This plate closes a robot's base and carries the column on which the arm turns. Datum: plate centre, upper face, x to the rear, mm. Twenty a year.

- Column: stands on top, 41 spigot downward, four M4 threads on a 56 circle, on the x and y axes, screwed from below.
- Posts: M4 threads under the plate at (±19, ±53).
- A cable guide's wall, at radius 57.8 to 59.4, stands on the upper face over the two posts at y 53.
- Shell: pocket 146.6 square, corners R8.3, ledge opening 139 square; its depth follows the plate, up to 5.5, where the base motor's housing, 42.3 square, begins under the column's hole.
- M3 screws from above, with no access for nuts: (−29, −37.5), (−37.5, −29), (23.5, 40.7), (−42.6, 19.9).
- Grommets for 18 holes: (48, 0), (−48, −8). Lamp, 3 mm: (−58, −62).
- Load: 3.2 N m of tilt in any direction. Any tilt shows at a part 390 away.
- The upper face is visible.

Tilt at the column is magnified over 390 mm, so stiffness sets the thickness. I use 4.76 mm 6061-T6; 3.04 mm sheet would bend 3.8 times as far. Strength is no problem. The weakest section runs through the grommet holes and has about 70 mm of metal left, so 3.2 N m gives 12 MPa.

The outline is 146 mm square with R8 corners, 0.3 mm clear of the pocket all round. It is laser cut, and the holes are finished in a jig. The column's hole is 41.2 mm, a close fit on the spigot, with four 4.5 mm clearance holes round it.

Post screws are countersunk, because the cable guide's wall stands over two of them. The four M3 holes are tapped straight into the plate, which gives them nine turns of thread. The lamp's hole is 3.1 mm and countersunk to 5.5 mm. Black anodising finishes the visible face.

CAD program (build123d, mm):

```python
"""Top plate. z = 0 is its lower face; the brief's datum, the upper face, is at z = 4.76."""

import math
from build123d import *

TOP_PLATE = 4.76
CLEAR = {2.5: 2.9, 3: 3.4, 4: 4.5}
SINK = 2.24  # ISO 10642 head, times d
TOP_SIDE = 146
TOP_CORNER = 8
POSTS = [(x, y) for x in (-19, 19) for y in (-53, 53)]
LAMP, LAMP_HOLE, LAMP_SINK = (-58, -62), 3.1, 5.5
LOOM_HOLE, HOME_HOLE, GROMMET_HOLE = (48, 0), (-48, -8), 18
HOME_ANGLE = 225
HOME_SCREW_RADIUS = 47
HOME_SCREW_PITCH = 12
COLUMN_PCD = 56
COLUMN_PILOT = 41
GUIDE_SCREW_RADIUS = 47
GUIDE_SCREW_ANGLES = (60, 155)


def polar(radius, angle):
    return radius * math.cos(math.radians(angle)), radius * math.sin(math.radians(angle))


def sunk_hole(d):
    CounterSinkHole(CLEAR[d] / 2, SINK * d / 2, counter_sink_angle=90)


def face_of(thickness, upper):
    """Where holes start on the upper or the lower face of a plate."""
    return lambda x, y: Location((x, y, thickness)) if upper else Location((x, y, 0), (180, 0, 0))


def home_screws():
    return [(Rot(0, 0, HOME_ANGLE) * Pos(HOME_SCREW_RADIUS, side * HOME_SCREW_PITCH / 2)).position for side in (-1, 1)]


def guide_screws():
    return [polar(GUIDE_SCREW_RADIUS, angle) for angle in GUIDE_SCREW_ANGLES]


with BuildPart() as plate:
    with BuildSketch():
        RectangleRounded(TOP_SIDE, TOP_SIDE, TOP_CORNER)
        Circle(COLUMN_PILOT / 2 + 0.1, mode=Mode.SUBTRACT)
        with PolarLocations(COLUMN_PCD / 2, 4):
            Circle(CLEAR[4] / 2, mode=Mode.SUBTRACT)
        with Locations(LOOM_HOLE, HOME_HOLE):
            Circle(GROMMET_HOLE / 2, mode=Mode.SUBTRACT)
        with Locations(*home_screws(), *guide_screws()):
            Circle(3 / 2, mode=Mode.SUBTRACT)
    extrude(amount=TOP_PLATE)
    with Locations(*[face_of(TOP_PLATE, True)(*p) for p in POSTS]):
        sunk_hole(4)
    with Locations((*LAMP, TOP_PLATE)):
        CounterSinkHole(LAMP_HOLE / 2, LAMP_SINK / 2, counter_sink_angle=90)  # 3 mm LED

result = plate.part
```
